All of a tow tractor's steered drive unit hangs from this part, 120 a year. Take the steering axis as origin, x forward, y left. Above is a chassis frame with a window 490 × 480 mm and bolt holes for M12 at x = −160, 0 and 160, y = ±268; side walls stand at y = ±302. Below, a slewing bearing is held by twelve M8 screws on a 139 circle. Motor and bearing seats both centre on 110 mm spigots, 6 long; the motor has four M8 on 145. The steering reducer, spigot 60 and four M6 on 100, sits at (0, −178.75); an encoder, neck 50 and four M5 on 70, at (87.5, −151.6). Both mesh with one ring gear. Three M12 × 1 switches and two stops lie on radius 195. Cable clips are screwed on top, with M6 at (−100, ±110) and M5 at (100, −112). With the wheel straight ahead, the gearbox's breather, where its oil is filled in, lies below (−50, 163). The wheel brings 3 kN upward and 3,250 N of level pull, 372 below; a stop takes 3.7 kN.

Gear mesh depends on the distances between three bores, so they must share one part and one set-up. A plate of S235, 430 × 580 mm, is laser-cut 20 mm thick, faced on both sides to 15 mm, and has the 110, 60 and 50 mm registers milled together. It leaves 12 mm to each side wall.

The two 6 mm spigots enter the 110 bore from both faces without meeting. Screw heads for the bearing sink 8.6 mm into counterbores, because the motor's seat covers them.

The worst load is a sideways pull. The wheel load bends the middle with 3,000 × 0.536 / 4 = 402 N m, and the pull adds half of 3,250 × 0.372, or 604. Across the bore and two counterbores about 290 mm of width remain, 10,900 mm³: about 92 MPa.

Threads for bolts, stops and switches are cut in the plate itself. There is also a 30 mm hole at (−50, 163).

CAD program (CadQuery, mm):

```python
"""Mounting plate."""

import math
import cadquery as cq


def polar(radius, angle, about=(0, 0)):
    return about[0] + radius * math.cos(math.radians(angle)), about[1] + radius * math.sin(math.radians(angle))


def ring(diameter, count, start=0, about=(0, 0)):
    return [polar(diameter / 2, start + 360 * k / count, about) for k in range(count)]


STEER_MODULE = 2.5
STEER_TEETH = (20, 123)
PINION_Y = -STEER_MODULE * sum(STEER_TEETH) / 2
SLEW_CIRCLES = (139, 217)
SLEW_SINK = 8.6
MOUNT_SIZE = (430, 580, 15)
MOUNT_BOLTS = [(x, y) for x in (-160, 0, 160) for y in (-268, 268)]
STOP_R = 195
STOP_D = 25
STOP_ANGLE = 100
LIMIT_ANGLE = STOP_ANGLE - 2
MOTOR_SPIGOT = 110
MOTOR_CIRCLE = 145
MOUNT_CLIPS, SWITCH_CLIP = [(-100, -110), (-100, 110)], (100, -112)  # for the power leads, and for the front limit switch's
REDUCER_SPIGOT = 60
REDUCER_CIRCLE = 100
ENCODER_CIRCLE = 70
ANGLE_TEETH, ANGLE_WAY = 17, -60  # the steering angle is read off the ring by a pinion of its own, clear of the stop post's sweep
ANGLE_AT = polar(STEER_MODULE * (ANGLE_TEETH + STEER_TEETH[1]) / 2, ANGLE_WAY)
ANGLE_NECK = (50, 25)
CLEAR = {3: 3.4, 4: 4.5, 5: 5.5, 6: 6.6, 8: 9, 10: 11, 12: 13.5}

BREATHER_AT = (-50, 163)
STOP_GAP = math.degrees(2 * math.asin(STOP_D / 2 / STOP_R))
STOP_PLACES = [polar(STOP_R, 90 + side * (STOP_ANGLE + STOP_GAP)) for side in (-1, 1)]
SWITCH_PLACES = [polar(STOP_R, 90 + angle) for angle in (0, -LIMIT_ANGLE, LIMIT_ANGLE)]  # zero and both limits
OIL_WAY, MOUNT_R = 30, 30  # the plate covers the steering gears, but for a way to the breather
REDUCER_SCREWS = ring(REDUCER_CIRCLE, 4, 45, (0, PINION_Y))
ANGLE_SCREWS = ring(ENCODER_CIRCLE, 4, 45, ANGLE_AT)

# the plate with its three large bores, their top rims chamfered as lead-ins
plate = (
    cq.Workplane("XY")
    .box(*MOUNT_SIZE, centered=(True, True, False))
    .edges("|Z")
    .fillet(MOUNT_R)
    .faces(">Z")
    .workplane(origin=(0, 0, 0))
    .pushPoints([(0, 0)])
    .hole(MOTOR_SPIGOT)
    .pushPoints([(0, PINION_Y)])
    .hole(REDUCER_SPIGOT)
    .pushPoints([ANGLE_AT])
    .hole(ANGLE_NECK[0])
    .faces(">Z")
    .edges("%CIRCLE")
    .filter(lambda e: e.IsClosed())
    .chamfer(1)
)

# bolt and screw holes, and the way to the breather
plate = (
    plate.faces(">Z")
    .workplane(origin=(0, 0, 0))
    .pushPoints(MOUNT_BOLTS + STOP_PLACES + SWITCH_PLACES)
    .hole(12)
    .pushPoints(ring(MOTOR_CIRCLE, 4, 45))
    .hole(8)
    .pushPoints(REDUCER_SCREWS + MOUNT_CLIPS)
    .hole(6)
    .pushPoints([SWITCH_CLIP, *ANGLE_SCREWS])
    .hole(5)
    .pushPoints([BREATHER_AT])
    .hole(OIL_WAY)
    .pushPoints(ring(SLEW_CIRCLES[0], 12))
    .cboreHole(CLEAR[8], 15, SLEW_SINK)
)

result = plate
```
